The two rear wings of a 100 kg drone plug into one member that carries their bending across the fuselage. Each wing ends in a carbon tube of 32 mm nominal diameter, ground to fit, which slides in as far as x 33 from the centre plane. The tubes' axes meet at the centre, and from there each runs 3.04° aft and 0.77° upward. The member ends in 9 mm root ribs centred at x ±191.5, and is laid from above into two 4 mm plywood keels at x ±42, which are cut to suit it. Each wing bends it with 850 N m at 3.8 g, and it mustn't stay bent after that. The wings come off after every flying day. Forty a year are built.

Sweep and dihedral together put each axis 3.13° off straight, so the member must turn by 6.3° in the middle. A straight tube can't follow that, and two tubes would need a joint where bending is full. I bend one drawn tube of 6061 over a mandrel, to a radius of 200 mm. That stretches its outside by 20/200, or 10%, about all that the T6 temper is sure to bear, so the tube is bent as T4 and aged to T6 afterwards. The bend then ends about 11 mm from the centre, well clear of the wing tubes, which slide in straight bores.

The wing tube sets the bore at 32 mm. With a 4 mm wall the outside is 40 mm and the section modulus 3,709 mm³, so 850 N m gives 229 MPa. The alloy yields at 240 at least. The margin is thin, and a proof load should confirm it.

The ends lie at x ±194.5, inside the root ribs.

Ground carbon corrodes bare aluminium once damp gets between them. The bent and aged tube is therefore anodised, bore included, before the wing tubes are ground to fit it.

CAD program (CadQuery, mm):

```python
"""Rear sleeve."""

import math
import cadquery as cq

REAR_Z, REAR_INCIDENCE, REAR_DIHEDRAL = 484, 2.5, 0.9
REAR_PIVOT = 2010  # where its chord plane has that height
REAR_PLANE = (
    cq.Location((0, REAR_PIVOT, REAR_Z))
    * cq.Location((0, 0, 0), (1, 0, 0), -REAR_INCIDENCE)
    * cq.Location((0, 0, 0), (0, 1, 0), -REAR_DIHEDRAL)
    * cq.Location((0, -REAR_PIVOT, 0))
)
LEFT = cq.Vector(1, 0, 0)


def spot(place, x=0, y=0, z=0):
    return cq.Vector(*(place * cq.Location((x, y, z))).toTuple()[0])


SPAR_RISE = 4
SPAR_LINE = cq.Location((213, 2008, SPAR_RISE)) * cq.Location((0, 0, 0), (0, 0, 1), 3)
SLEEVE, SLEEVE_BEND = (40, 4, -18.5), 200


def sleeve_at(x):
    """Where a wing's spar crosses the plane at x, and the direction that it has there."""
    line = REAR_PLANE * SPAR_LINE
    position = spot(line)
    way = spot(line, 1) - position
    return position + way * ((x - position.x) / way.x), way


def sleeve_legs():
    """The rear sleeve: each leg's length, and its angle to x."""
    corner, way = sleeve_at(0)
    return (spot(REAR_PLANE * SPAR_LINE, SLEEVE[2]) - corner).Length, way.getAngle(LEFT)


def make_rear_sleeve():
    (d, wall, _), (leg, angle) = SLEEVE, sleeve_legs()
    sin, cos = math.sin(angle), math.cos(angle)
    bend_x, bend_y = SLEEVE_BEND * sin, SLEEVE_BEND * sin * sin / cos
    path = (
        cq.Workplane("XY")
        .moveTo(-leg * cos, leg * sin)
        .lineTo(-bend_x, bend_y)
        .threePointArc((0, SLEEVE_BEND / cos - SLEEVE_BEND), (bend_x, bend_y))
        .lineTo(leg * cos, leg * sin)
    )
    end = cq.Plane(origin=(-leg * cos, leg * sin, 0), xDir=(0, 0, 1), normal=(cos, -sin, 0))
    return cq.Workplane(end).circle(d / 2).circle(d / 2 - wall).sweep(path)


result = make_rear_sleeve()
```
